Needed: the lower half of a sprung ankle hinge, 80 a year, for the outer side of an exoskeleton's foot. All positions are from the pivot axis, which lies across the foot.

- The foot plate's top face is 67 mm below.
- The leg's rocker is 12 mm thick with a 1 mm washer on each side, and has a hub of 8.5 mm radius. It turns on an 8 mm hardened pin that is fixed in it.
- The foot swings 11° each way. At the ends the rocker's arms, which reach 38 mm front and rear, must land on a flat 3 mm below the pivot.
- Two springs 25 mm across stand 22 mm ahead and behind, 46 mm long as fitted. Each carries a 25.4 mm plunger, 12 mm high, whose top is 2.5 mm below the pivot.
- The shoe's binding begins 24 mm inboard.
- Load: 720 N, acting up to 122 mm ahead and 74 mm inboard.
- Dusty floors, indoors.

The springs set the size. Their 25.5 mm bores guide springs and plungers, and a 30 mm wide block leaves 2.25 mm of wall beside them while staying clear of the shoe. The bores run down to 60.5 mm below the pivot, which is spring, plunger and offset added up, and leave a 6.5 mm floor. I mill the block from 7075 because those walls are thin and the load is off-centre.

Above the flat stand two ears of 11 mm radius with a 14.1 mm slot between them for rocker and washers. Each is bored for a 12 by 8 mm needle bush, both reamed in line. The load acting 74 mm inboard makes 53 N m, or 2.4 kN on each bush, 22 mm apart, before springs and stop add theirs; hence the full-complement type.

The flat at 3 mm below the pivot is the stop. The base widens to 82 mm and has four M5 threads, 69 by 20 mm apart, for screws from under the plate.

CAD program (build123d, mm):

```python
"""Ankle block."""

import cmath
import math
from build123d import *

LEAD_IN = 0.4
NEEDLE_D = 12
FIT = 0.02
NEEDLE_SEAT = NEEDLE_D - FIT
ROCKER_T = 12
ROCKER_ARM = 38
ROCKER_HUB = 8.5
SHIM_T = 1
BLOCK_W, BLOCK_FOOT, EAR_R, SOLE_Z = 30, 41, 11, -67
BLOCK_TOP, BLOCK_SLOT, BLOCK_GAP = -3, -ROCKER_HUB - 1, ROCKER_T + 2 * SHIM_T + 0.1
SPRING_Y = 22
SPRING_L = 46
SPRING_BORE = 25.5
PLUNGER_Z = -2.5
PLUNGER_H = 12
SPRING_Z = PLUNGER_Z - PLUNGER_H - SPRING_L
PITCH = {2.5: 0.45, 3: 0.5, 4: 0.7, 5: 0.8, 6: 1, 18: 1}
X = Vector(1, 0, 0)
Z = Vector(0, 0, 1)
UNDER = (Align.CENTER, Align.CENTER, Align.MAX)
CUT = Mode.SUBTRACT


def track(corners, closed=False):
    """Lines and arcs through corners (x, y) or (x, y, radius)."""
    points, count, bends = [complex(*c[:2]) for c in corners], len(corners), []
    for k, (corner, p) in enumerate(zip(corners, points)):
        if len(corner) < 3 or not closed and k in (0, count - 1):
            bends.append((p, p, []))
            continue
        before, after = (v / abs(v) for v in (p - points[k - 1], points[(k + 1) % count] - p))
        angle = cmath.phase(after / before)
        back = corner[2] * math.tan(abs(angle) / 2)
        bends.append((p - before * back, p + after * back, [(p - before * back, before, corner[2] * abs(angle), math.copysign(1 / corner[2], angle))]))
    stretches = []
    for (_, start, arc), (end, _, _) in zip(bends, bends[1:] + bends[:closed]):
        stretches += arc + ([(start, (end - start) / abs(end - start), abs(end - start), 0)] if abs(end - start) > 1e-6 else [])
    return stretches


def along(stretch, s, side=0):
    """The point s along a stretch and so far to its left."""
    start, heading, _, curve = stretch
    turn = cmath.exp(1j * curve * s)
    p = start + heading * ((turn - 1) / (1j * curve) if curve else s) + 1j * heading * turn * side
    return p.real, p.imag


def curves(stretches, side=0):
    return [Edge.make_three_point_arc(*(along(s, s[2] * f, side) for f in (0, 0.5, 1))) if s[3] else Edge.make_line(along(s, 0, side), along(s, s[2], side)) for s in stretches]


def facing_up(rim):
    face = Face(Wire(rim))
    return face if face.normal_at().Z > 0 else -face


def outline(corners):
    return facing_up(curves(track(corners, closed=True)))


def rect(x0, x1, y0, y1, *radius):
    return outline([(x0, y0, *radius), (x1, y0, *radius), (x1, y1, *radius), (x0, y1, *radius)])


def centred(w, h, *radius):
    return rect(-w / 2, w / 2, -h / 2, h / 2, *radius)


def slab(face, low, high, plane=Plane.XY, mode=Mode.ADD):
    extrude(plane.offset(low) * face, amount=abs(high - low), dir=plane.z_dir * math.copysign(1, high - low), mode=mode)


def spot(point, way=Z):
    """A place on a face, its z pointing out of the face."""
    return Plane(point, z_dir=way).location


def grid(w, h):
    return [(i * w / 2, j * h / 2) for i in (-1, 1) for j in (-1, 1)]


def drill(spots, d, depth):
    with Locations(*spots):
        Cylinder(d / 2, depth, align=UNDER, mode=CUT)


def tap(spots, m, depth):
    """Blind threads, drilled three pitches deeper."""
    drill(spots, m - PITCH[m], depth + 3 * PITCH[m])
    drill(spots, m, depth)


def lead_in(spots, d):
    with Locations(*spots):
        Cone(d / 2 - LEAD_IN, d / 2 + LEAD_IN, 2 * LEAD_IN, align=UNDER, mode=CUT)


BLOCK_SCREWS = [spot((x, y, SOLE_Z), -Z) for x, y in grid(20, 69)]

half, top = BLOCK_W / 2, ROCKER_ARM + 0.5
with BuildPart() as block:
    slab(outline([(-BLOCK_FOOT, SOLE_Z), (BLOCK_FOOT, SOLE_Z), (top, BLOCK_TOP), (EAR_R, BLOCK_TOP), (EAR_R, EAR_R, EAR_R), (-EAR_R, EAR_R, EAR_R), (-EAR_R, BLOCK_TOP), (-top, BLOCK_TOP)]), -half, half, Plane.YZ)
    slab(centred(BLOCK_GAP, 2 * SPRING_Y), BLOCK_SLOT, EAR_R, mode=CUT)
    drill([Pos(0, way * SPRING_Y, EAR_R) for way in (-1, 1)], SPRING_BORE, EAR_R - SPRING_Z)
    ears = [spot((way * half, 0, 0), X * way) for way in (-1, 1)]
    drill(ears, NEEDLE_SEAT, half)
    lead_in(ears, NEEDLE_SEAT)
    tap(BLOCK_SCREWS, 5, 10.5)

result = block.part
```
